An eccentric hub pulls down the clamp of a folding machine. It turns on a fixed stud that stands out from a steel end plate, one at each end of the machine, so 600 are needed a year.

Distances are from the plate's outer face, outward.

- The plate is 15 mm thick, of weldable steel, with a 25 mm bore. Its inner side is open to a torch.
- A washer fills 0 to 4 mm.
- The hub fills 4 to 40 mm. Its bush, 25 mm bore, reaches to 29 mm; beyond that the hub has a 17 mm hole.
- A wave washer, flattened to 0.5 mm, an M16 thin nut 8 mm high and an M16 cap nut threaded 19 mm deep follow. They hold the hub on and set its drag.
- Load: up to 13 kN across the stud, centred at 14 mm.
- Slow half-turns, up to 200 a day, lightly oiled, in a dusty shop.

This is a cantilever pin. The load's moment at the plate is 13,000 × 14, or 182 N m. On a diameter of 24.95 mm that is 119 MPa, a third of the yield of S355, which also welds well. The 0.05 mm under size lets it enter the plate's bore.

I turn it from bar in one chucking. The tail is 20 mm long, so it stands 5 mm proud inside the plate and gives the weld a corner to fill, away from the running surface.

The full diameter ends at 28 mm, 1 mm short of the hub's inner step, so the nuts press on the hub and not on the stud's shoulder. A 3 mm relief of 13 mm diameter gives the thread a run-out. M16 continues to 64 mm, which puts 15 mm of thread into the cap nut and stops short of its bottom. The journal stays bare and is oiled after welding.

The model, in FreeCAD:

```python
"""Stud. z = 0 is the end plate's outer face."""

import FreeCAD as App
import Part
from FreeCAD import Vector

EDGE = 1  # chamfer on turned ends
RUN = 0.05  # play of a shaft in its bore
STUD_D, STUD_INSIDE, STUD_JOURNAL, STUD_THREAD_D, STUD_THREAD_L = 25, 20, 28, 16, 36
RELIEF_D, RELIEF_W = 13, 3

journal = Part.makeCylinder(
    (STUD_D - RUN) / 2, STUD_INSIDE + STUD_JOURNAL, Vector(0, 0, -STUD_INSIDE)
)
relief = Part.makeCylinder(RELIEF_D / 2, RELIEF_W, Vector(0, 0, STUD_JOURNAL))
thread = Part.makeCylinder(
    STUD_THREAD_D / 2, STUD_THREAD_L - RELIEF_W, Vector(0, 0, STUD_JOURNAL + RELIEF_W)
)
top = STUD_JOURNAL + STUD_THREAD_L
end_edges = [e for e in thread.Edges if all(v.Z > top - 0.01 for v in e.Vertexes)]
thread = thread.makeChamfer(1.5 * EDGE, end_edges)

stud = journal.multiFuse([relief, thread]).removeSplitter()

result = stud
Part.show(result)
```
